- Carries one motor's torque to three fingers of a prosthetic hand.
- Datum: the inner face of the left bush. The right bush's inner face is at 40.55 mm. Both have 4 mm bores and are 3 mm long in their seats.
- On the shaft sit a worm wheel (middle at 23.8 mm) and three gear segments (2.1, 18.2 and 38.45 mm). All have hexagon bores of 5.03 mm and set screws that need a flat.
- The gears lie in their slots first. The shaft then goes in endways through the right bush's empty seat, which is 6 mm across.
- Peak torque 2.2 N m. The wheel's tooth force is about 240 N, and so is that of a segment when one finger takes everything.
- Turns 80° to and fro. 200 a year; every gram counts.

Drawn 5 mm hexagon bar already has the drive and the flats for the set screws, so only the ends need turning. It measures 5.8 mm over its corners and slips through the 6 mm seat.

The material is 42CrMo4, tempered. Peak torque twists the hexagon to about 100 MPa. Bending is taken at its worst, with both tooth forces in line at mid-span: 2 × 240 N × 43.6 mm / 4 = 5.2 N m, about 420 MPa. The steel stands that without further hardening.

Each end has a journal 3.96 mm across and 3 mm long, which runs in its bush with 0.04 mm of play. The hexagon between them is 40.45 mm long, so its shoulders locate the shaft with 0.1 mm of end play. The corners are chamfered there and at the tips. A 2.4 mm hole right through saves weight where the metal carries little.

The model, in build123d:

```python
"""Countershaft, along z about its middle, the right end up. The left bush's inner face, the brief's datum, is at z = -20.275."""

from collections import namedtuple
from math import acos, atan2, cos, degrees, dist, radians, sin, sqrt
from build123d import *

HEX = 5
JOURNAL = 4
BUSH_L = 3
SHAFT_BORE = 2.4
RUN = 0.04
END_PLAY = 0.1
OVERRUN = 2  # each drive has a hard stop so many degrees past both ends of its range, and finds its zero on one
LEAD_IN = 0.3
HUB_R = 4.3  # of sectors and levers
WHEEL_FACE = 5
FACE = 4
SPUR_MODULE, MIDDLE_TEETH, RING_TEETH = 0.8, 28, 24  # each pair runs one to one
SHAFT_Y, CRANK_Z = -8, 74  # countershaft and crankshaft
KNUCKLE_Z, INDEX_Y, MIDDLE_Y, RING_Y = 107, -8, -12, -9
COUNTER_Z = KNUCKLE_Z - sqrt((SPUR_MODULE * RING_TEETH) ** 2 - (RING_Y - SHAFT_Y) ** 2)
MIDDLE_Z = COUNTER_Z + sqrt((SPUR_MODULE * MIDDLE_TEETH) ** 2 - (MIDDLE_Y - SHAFT_Y) ** 2)
HUB_END = 0.3
Finger = namedtuple("Finger", "x y z gap side gear core eye length root square nail edges")
FINGERS = {  # knuckle; room between its posts; side and width of its gear; its core's thickness and eye; length; root's radius and squareness; nail; edges at each tenth
    "index": Finger(-33, INDEX_Y, KNUCKLE_Z, 8.4, 1, 3, 4.76, HUB_R, 88, 11, 3.2, (9.6, 11),
                    ((-8.2, 9.6), (-8.7, 10.8), (-9.3, 10.9), (-9.6, 9.9), (-9.5, 8.6), (-10, 7.7), (-9.9, 6.8), (-10, 5.7), (-10.1, 5), (-10.3, 4.1))),
    "middle": Finger(-10, MIDDLE_Y, MIDDLE_Z, 10.5, 1, FACE, 4.76, 5.1, 89.5, 11.5, 4.5, (9.6, 11),
                     ((-9.6, 9.3), (-9.8, 9.8), (-9.8, 10), (-9.2, 9.6), (-8.8, 9.1), (-8.6, 9), (-7.9, 8.4), (-7.5, 8.1), (-7.2, 7.8), (-7, 7.4))),
    "ring": Finger(12, RING_Y, KNUCKLE_Z, 10.5, -1, FACE, 4.76, 5.1, 85, 11, 3.2, (9.2, 10.5),
                   ((-9.3, 8.8), (-10.1, 9.3), (-9.6, 9.6), (-7.8, 9.3), (-6.7, 9.3), (-6, 9.5), (-4.8, 9.6), (-3.9, 10), (-3.5, 10.4), (-2.7, 10.3))),
    "little": Finger(31, RING_Y, KNUCKLE_Z, 8, -1, FACE, 3.42, 4.8, 64.5, 10.4, 3.1, (7.4, 9.5),
                     ((-7.5, 7.7), (-7.6, 8.1), (-7.4, 8), (-6.4, 7.9), (-5.7, 8.1), (-5.1, 8.4), (-4.8, 8.7), (-4.3, 8.8), (-4.1, 8.4), (-3.3, 8.2))),
}
CRANK_R = 9.2
ROD_L = 30.1
ROCKER_R = 8.5
CRANK_ENDS = (-89, 91)
EYE_R = 2.7
GENEVA_FLOOR, GENEVA_ROOF, DRIVER_PLATE = 60, 66.2, 3
M2_X = 3.3
FRAME_LEFT = -39.2
FRAME_RIGHT = 34.4
LUG_Z = 31


def polar(radius, angle, about=(0, 0)):
    return about[0] + radius * cos(radians(angle)), about[1] + radius * sin(radians(angle))


def heading(a, b):
    return degrees(atan2(b[1] - a[1], b[0] - a[0]))


def corner(a, b, opposite):
    """The angle between the sides a and b of a triangle."""
    return degrees(acos((a * a + b * b - opposite * opposite) / (2 * a * b)))


def gear_x(name):
    """The middle of a finger's sector or rocker."""
    f = FINGERS[name]
    return f.x + f.side * (f.gap / 2 - HUB_END - f.gear / 2)


CRANK_AT, INDEX_AT = (SHAFT_Y, CRANK_Z), (INDEX_Y, KNUCKLE_Z)
DEAD_CENTRE = heading(CRANK_AT, INDEX_AT) - corner(dist(CRANK_AT, INDEX_AT), CRANK_R + ROD_L, ROCKER_R)
GENEVA_TOP = CRANK_Z + FACE / 2 + END_PLAY
GENEVA_H = GENEVA_ROOF - GENEVA_FLOOR - 2 * END_PLAY
CRANK_STOP_Z = polar(CRANK_R, DEAD_CENTRE + CRANK_ENDS[0] - OVERRUN, CRANK_AT)[1] - EYE_R  # the crank's eye lands on the thumb's upper lug
SHAFTS = {  # the faces of the two bushes that each shaft lies between
    "counter": (gear_x("middle") - FACE / 2 - END_PLAY, FRAME_RIGHT - BUSH_L), "crank": (FRAME_LEFT + BUSH_L, M2_X + WHEEL_FACE / 2 + END_PLAY),
    "geneva": (GENEVA_FLOOR, GENEVA_TOP), "thumb": (LUG_Z + BUSH_L, CRANK_STOP_Z - BUSH_L)}


def turned(profile):
    """A body of revolution about z from (radius, z) corners."""
    with BuildPart() as body:
        with BuildSketch(Plane.XZ):
            Polygon(*profile, align=None)
        revolve(axis=Axis.Z)
    return body.part


def outline(corners, plane=Plane.XY):
    """A polygon whose corners (u, v, radius) may be rounded."""
    with BuildSketch() as sketch:
        with BuildLine():
            Polyline(*[c[:2] for c in corners], close=True)
        make_face()
        for c in corners:
            if len(c) > 2 and c[2]:
                fillet(sketch.vertices().sort_by_distance((*c[:2], 0))[0], c[2])
    return plane * sketch.sketch


def hexagon(flats=HEX, angle=0):
    return [polar(flats / sqrt(3), angle + 60 * k) for k in range(6)]


def solid_of(profile):
    return turned([(0, profile[0][1]), *profile, (0, profile[-1][1])])


def shaft_profile(name):
    r, half = (JOURNAL - RUN) / 2, (SHAFTS[name][1] - SHAFTS[name][0] - END_PLAY) / 2
    end = [(3, half - 0.5), (HEX / 2 - 0.05, half), (r, half), (r, half + BUSH_L - LEAD_IN), (r - LEAD_IN, half + BUSH_L)]
    neck = GENEVA_H - DRIVER_PLATE + END_PLAY if name == "geneva" else 0  # zero here: only the hand's Geneva shaft, which shares this profile, has one longer journal
    return [(r, -z + neck * (z <= half)) for r, z in end[::-1]] + end


name = "counter"

with BuildPart() as shaft:
    add(solid_of(shaft_profile(name)))
    extrude(outline(hexagon()), amount=50, both=True, mode=Mode.INTERSECT)
    Hole(SHAFT_BORE / 2)

result = shaft.part
```
